Design the foot that stands a glass needle upright on a moving film platform. Every tenth of a gram slows the robot, so keep it under 0.1 g.

The needle is a 1 mm glass capillary, 42.5 mm long, and at least 35 mm of it must stand clear. The film's upper face is the datum. A joining disc lies on it, 5 mm across and 0.2 mm thick, with a 1.2 mm hole. The film is 0.12 mm thick and has a 1.2 mm hole at the same centre, which should locate your part. A magnet closes that hole from below, stuck to the film by its adhesive backing, so don't push on it.

The film starts to bend 5 mm from the centre, and your part may be up to 6 mm high. With the needle's tip blocked, the drive puts 0.37 mN·m into the part. Dry room; the needle stays in for good. Five a year.

Low mass and a small quantity point to printed resin. The part comes to about 0.06 g.

The base is 5 mm across, as wide as the joining disc, and 1.8 mm thick. A cone narrows from 4 to 2.4 mm on top of it and ends at 3.9 mm, so it is thickest at its foot, where a push on the tip bends it most. A 0.6 mm radius blends the two.

The socket is 1.05 mm across and 2.5 mm deep, drilled after printing so that it is square to the base. It leaves 40 mm of needle clear and over 1 mm of resin under the drill point. The 0.05 mm of play lets glue in, but over the 2.2 mm below the socket's lead-in it could lean the tip by 0.9 mm, so the needle should be held upright while the glue sets.

A 1.0 mm pin, 0.27 mm long, passes the disc and ends inside the film's hole, 0.05 mm short of the film's underside. At 0.32 mm it would end level with the underside, and printed slightly long it would push on the magnet through the adhesive backing. Measure it before the part goes on, and rub it down if it is over 0.32 mm. It has no lead-in, as one of 0.1 mm would take up all of the 0.07 mm that stands in the film. At full width it centres the part with 0.1 mm of play to each side, and printed 0.05 mm short it still reaches 0.02 mm into the film.

The model, in FreeCAD:

```python
"""Needle holder; z = 0 is the underside of its base, on the joining disc, 0.2 mm above the film's upper face."""

import math
import FreeCAD as App
import Part
from FreeCAD import Vector

LEAD_IN = 0.3
PRINTED_PLAY, DRILLED_PLAY = 0.2, 0.05  # of glued holes
FILM_T = 0.12
PILOT_HOLE_D = 1.2
TAPE_T = 0.2
CHUCK_D, CHUCK_BASE_H, CHUCK_H = 5, 1.8, 3.9
CHUCK_CONE_D, CHUCK_NOSE_D, CHUCK_BLEND_R = 4, 2.4, 0.6
SOCKET_DEPTH, DRILL_POINT = 2.5, 118
PILOT_GAP = 0.05  # keeps a pilot that is printed long off the magnet's backing
PILOT_D, PILOT_L = PILOT_HOLE_D - PRINTED_PLAY, TAPE_T + FILM_T - PILOT_GAP
NEEDLE_D = 1


def circles(shape, radius, z):
    """Circular edges of the given radius at height z."""
    return [e for e in shape.Edges if isinstance(e.Curve, Part.Circle)
            and abs(e.Curve.Radius - radius) < 1e-4 and abs(e.Curve.Center.z - z) < 1e-4]


socket_r, floor = (NEEDLE_D + DRILLED_PLAY) / 2, CHUCK_H - SOCKET_DEPTH
point_h = socket_r / math.tan(math.radians(DRILL_POINT / 2))
points = [(0, 0), (CHUCK_D / 2, 0), (CHUCK_D / 2, CHUCK_BASE_H), (CHUCK_CONE_D / 2, CHUCK_BASE_H),
          (CHUCK_NOSE_D / 2, CHUCK_H), (socket_r, CHUCK_H), (socket_r, floor), (0, floor - point_h), (0, 0)]
profile = Part.Face(Part.makePolygon([Vector(x, 0, z) for x, z in points]))
chuck = profile.revolve(Vector(0, 0, 0), Vector(0, 0, 1), 360)
chuck = chuck.makeFillet(CHUCK_BLEND_R, circles(chuck, CHUCK_CONE_D / 2, CHUCK_BASE_H))
chuck = chuck.makeChamfer(LEAD_IN, circles(chuck, CHUCK_D / 2, 0))
chuck = chuck.makeChamfer(LEAD_IN, circles(chuck, socket_r, CHUCK_H))
# The pilot passes the joining disc and ends inside the film's hole; it has no lead-in, so that its full width centres the part
pilot = Part.makeCylinder(PILOT_D / 2, PILOT_L, Vector(0, 0, -PILOT_L))

result = chuck.fuse(pilot).removeSplitter()
Part.show(result)
```
